A snap hook's gate needs a return spring that fits wholly inside the gate's channel, apart from its anchorage. It must turn the closed gate outward with at least 54 Nmm and take 35 degrees of opening, many times a day, in damp air.

All positions are from the hinge pin, along the gate and outward. The channel is 5.4 mm wide, its floor is 7.5 mm outward, and its inner corners have a 1.5 mm radius. From 20.5 mm along, lips cover it, their inner faces 3.0 to 2.7 mm outward. The hook's nose reaches in to 28 mm. The floor, of 0.91 mm sheet, ends in a notch 1.5 mm along, with a lug 2.4 mm wide that reaches back to 0.75 mm. The spring works against the hook's steel edge, which passes about 3 mm from the pin at about 40 degrees to the floor and swings into the channel as the gate opens. Yearly need: 300,000.

A hairpin leaf suits a long, shallow channel. It is bent soft from round-edged spring steel flat wire, 4.8 x 0.8 mm, then hardened and tempered. It is phosphated and oiled, since zinc plating could embrittle it.

The fold has an inside radius of 1.1 mm, so it is 3.8 mm high and slides in under the lips with 0.3 mm to spare. A fold with 0.2 mm more radius would be stressed less but would not pass. Both legs are bowed, to flex clear of floor and lips.

The free leg ends in a foot turned up 40 degrees, with a rounded end that slides on the hook's edge. That sloping edge pushes the leaf toward the tip, so the other leg ends in a tail hooked over the lug.

The leaf is bent 7 degrees wider than it sits. I estimate 24 N at the foot on a 3.5 mm arm, or 84 Nmm, to be tested. Bent only 5.5 degrees wider, it would give about 45 Nmm at the worst tolerances, 9 short of the 54 asked. With 7 degrees it gives at least 45 x 7 / 5.5 = 57 Nmm there. The model draws the leaf as it sits in the closed gate, so it states the wider bend in its first line. The 7 degrees stress the fold of the open leaf about a tenth more than 5.5 would, so its life must be tested with this bend.

The model, in CadQuery:

```python
"""Spring, drawn as it sits in the closed gate; it is bent 7 degrees wider. Origin on the hinge pin, the gate's tip toward -x, outward toward -y."""

import cadquery as cq
from math import cos, radians, sin, sqrt

GATE_T, GATE_R = 0.91, 1.5
BACK = 8.4
HEEL_NOTCH = 1.5
GATE_GAP = 5.4
LEAF_W, LEAF_T, LEAF_EDGE, LEAF_R, LEAF_TAIL = 4.8, 0.8, 0.3, 0.9, 1.2  # the tail keeps the flat wire's full width
FOLD_AT, FOLD_R, FOLD_ANGLE = 25.9, 1.1, 192
BACK_BOW, LEG_BOW = 12, 22  # degrees: both legs are bowed, so that they flex clear of the gate's back and lips
LEAF_LEG, FOOT, FOOT_ANGLE = 18.9, 1.95, 40
BACK_FLAT = GATE_GAP - 2 * GATE_R
FLOOR = BACK - GATE_T
WALL = FLOOR - GATE_R
LEAF_SEAT = WALL + LEAF_EDGE + sqrt((GATE_R - LEAF_EDGE) ** 2 - ((LEAF_W - BACK_FLAT) / 2 - LEAF_EDGE) ** 2)  # the leaf's edges lie in the channel's corners

half = LEAF_T / 2
tail_at = LEAF_R + half - HEEL_NOTCH


def leaf_line():
    """The leaf's middle line: the tail hooks over the gate's heel, the foot presses on the hook ahead of the hinge pin."""
    bends = [
        (LEAF_R + half, 90 - BACK_BOW / 2),  # heel
        ((FOLD_AT - HEEL_NOTCH) / radians(BACK_BOW), BACK_BOW),  # back
        (FOLD_R + half, -FOLD_ANGLE),  # fold
        (LEAF_LEG / radians(LEG_BOW), LEG_BOW),  # leg
        (LEAF_R + half, FOOT_ANGLE),  # knee
    ]
    path = cq.Workplane("XY").moveTo(tail_at, -BACK - LEAF_TAIL).lineTo(tail_at, -LEAF_SEAT - LEAF_R)
    heading = 90
    for radius, angle in bends:
        chord = 2 * radius * sin(radians(abs(angle) / 2))
        toward = radians(heading + angle / 2)
        path = path.tangentArcPoint((chord * cos(toward), chord * sin(toward)))
        heading += angle
    return path.polarLine(FOOT, heading)


line = leaf_line()
foot_end = line.val().endPoint().toTuple()
spring = (
    cq.Workplane("XZ", origin=(tail_at, -BACK - LEAF_TAIL, 0))
    .sketch()
    .rect(LEAF_T, LEAF_W)
    .vertices()
    .fillet(LEAF_EDGE)
    .finalize()
    .sweep(line.wire())
)
# The foot slides on a rounded end
spring = spring.faces(cq.selectors.NearestToPointSelector(foot_end)).edges().fillet(LEAF_EDGE - 0.02)

result = spring
```
